This piston presses a brake pad under fluid at up to 120 bar, or under 12 kN from a parking mechanism inside it. Measure from its pad face. It runs in a 38 mm bore. When retracted, a rectangular seal's groove lies 12.7 to 16.5 mm behind the face, and the piston must advance 30 mm without uncovering it. A dust boot's bead, 30.8 mm bore and 2.5 mm wide, grips it 3 mm behind the face.

An adjusting nut enters from behind. Its 15.95 mm nose reaches to 6 mm, with an O-ring at 11 mm, and the space ahead of that ring must breathe under the boot. Its cone, 20° to the axis, would be 24 mm across at 14 mm. Behind the cone, a bearing and washers up to 30 mm across end at 26.4 mm, held by a 30 x 1.2 circlip. A workshop tool with two lugs turns the piston back. 40,000 a year.

The seal sets the length: 16.5 mm to the groove's far edge, 30 mm of advance and a 1.2 mm lead-in make 47.7, so 48 mm. The outside is 37.94 mm.

It is a cup, which suits cold extrusion in C10C steel. The floor is 5.5 mm and the wall 4 mm, or 3.3 mm at the circlip groove, where 12 MPa inside gives 12 x 15.7 / 3.3 = 57 MPa of hoop stress. Both ends are then turned, the outside ground and hard chromed against wear and rust.

Inside, a 16 mm bore fits the nut's nose closely and has a chamfer to lead in the O-ring. The 20° cone opens from 24 mm to the 30 mm bore, and the circlip groove is 31.4 mm across. A 1.5 mm hole 7.5 mm behind the face vents the space ahead of the O-ring, just behind the boot's groove. Two notches in the face, 6 mm wide and 2 mm deep, take the tool.

The model, in CadQuery:

```python
"""Piston."""

from math import radians, tan
import cadquery as cq

BORE = 38
SEAL_LEAD = (0.5, 1.5)
PISTON_D = BORE - 0.06
PISTON_L = 48
FACE_D = 35
LEAD_IN = (0.6, 1.2)
PISTON_GROOVE, PISTON_CLIP = (32, 3, 5.5), (31.4, 26.3, 27.6)  # diameter, from, to; circlip DIN 472
NOTCH_W, NOTCH_R, NOTCH_DEPTH = 6, 12.5, 2
PISTON_FLOOR, NOSE_BORE, CONE_AT, PISTON_BORE, VENT_D, VENT_AT = 5.5, 16, 14, 30, 1.5, 7.5
CONE_D, CONE_ANGLE = 24, 20  # the cone holds twice the torque that the thread gives back
CONE_END = CONE_AT + (PISTON_BORE - CONE_D) / 2 / tan(radians(CONE_ANGLE))

r = PISTON_D / 2
profile = [
    (0, 0), (FACE_D / 2 - 0.5, 0), (FACE_D / 2, 0.5),
    (FACE_D / 2, PISTON_GROOVE[1]), (PISTON_GROOVE[0] / 2, PISTON_GROOVE[1]), (PISTON_GROOVE[0] / 2, PISTON_GROOVE[2]),
    (r - 0.5, PISTON_GROOVE[2]), (r, PISTON_GROOVE[2] + 0.5),
    (r, PISTON_L - LEAD_IN[1]), (r - LEAD_IN[0], PISTON_L), (PISTON_BORE / 2, PISTON_L),
    (PISTON_BORE / 2, PISTON_CLIP[2]), (PISTON_CLIP[0] / 2, PISTON_CLIP[2]),
    (PISTON_CLIP[0] / 2, PISTON_CLIP[1]), (PISTON_BORE / 2, PISTON_CLIP[1]),
    (PISTON_BORE / 2, CONE_END), (CONE_D / 2, CONE_AT),
    (NOSE_BORE / 2 + SEAL_LEAD[0], CONE_AT), (NOSE_BORE / 2, CONE_AT - SEAL_LEAD[1]),
    (NOSE_BORE / 2, PISTON_FLOOR), (0, PISTON_FLOOR),
]
piston = cq.Workplane("XZ").polyline(profile).close().revolve(360, (0, 0, 0), (0, 1, 0))

# notches for the wind-back tool
notches = (
    cq.Workplane("XY")
    .pushPoints([(NOTCH_R + NOTCH_W, 0), (-NOTCH_R - NOTCH_W, 0)])
    .slot2D(2 * NOTCH_W, NOTCH_W)
    .extrude(NOTCH_DEPTH)
)
vent = cq.Workplane("YZ", origin=(0, 0, VENT_AT)).circle(VENT_D / 2).extrude(r)

result = piston.cut(notches).cut(vent)
```
